The negative leads of a drone's four lift motors meet at one common conductor, which we'd like you to design. It rests on two insulating posts, 20 mm high and threaded M5, at 115 mm to each side of the middle. The battery's lead has an M6 ring lug and arrives from ahead at 81 to the left. The motor leads have M5 lugs and leave to the rear at 147 and 162 on both sides. In hover 370 A flow in and 93 A out through each lead; for a few seconds it is about double. Positive leads pass 178 from the middle and must not be touched. There are 32 mm free behind the posts' line and 28 ahead. Salt air gets in. Sixty a year.

All the connections lie on one line, so a flat strip will do. Copper keeps it small: 20 × 3 mm is 60 mm². The longest path, from the feed to the right-hand pair, carries 186 A in hover, or 3.1 A/mm², and loses about 12 mV. At the hole for a post 43.5 mm² are left, and the short peak of 380 A gives 8.7 A/mm² there.

The strip is 340 long, so its ends stand 8 mm outside the centres of the last holes and still 8 mm short of the positive leads. Its corners are rounded to 2 mm.

Six holes of 5.5 take the posts and the motor lugs, and one of 6.6 the battery's. None is threaded: soft copper would strip, so the lugs get screws with nuts. It is laser-cut. Bare copper does not suit the salt air: its contact faces corrode under the lugs, where nobody sees them, and a bad joint heats up at these currents. So after cutting it is tinned all over, about 8 µm thick, which covers the edges and the holes too. Its contact faces must still be inspected and kept clean; for that the lugs come off, and the faces are wiped, not sanded, or the tin goes.

CAD program (OpenSCAD, mm):

```openscad
// Minus bar. The common return, and the only bare conductor: all that carries plus is cased or sheathed.

$fn = 96;

SIDES = [-1, 1]; // left, right
SHEET = 3; // copper, tinned all over after cutting, about 0.008 thick
BUS_W = 20;
INSULATOR_X = 115;
BUS_HALF = 170;
OUTLET_X = [147, 162];
FEED_X = -81;
CLEARANCE_5 = 5.5;
CLEARANCE_6 = 6.6;
CORNER_R = 2;

module holes(d, places) {
    for (p = places) translate(p) circle(d = d);
}

// The flat piece lies evenly about z = 0.
linear_extrude(SHEET, center = true)
    difference() {
        offset(CORNER_R)
            square([2 * (BUS_HALF - CORNER_R), BUS_W - 2 * CORNER_R], center = true);
        holes(CLEARANCE_5, [for (s = SIDES, x = concat([INSULATOR_X], OUTLET_X)) [s * x, 0]]);
        holes(CLEARANCE_6, [[FEED_X, 0]]);
    }
```
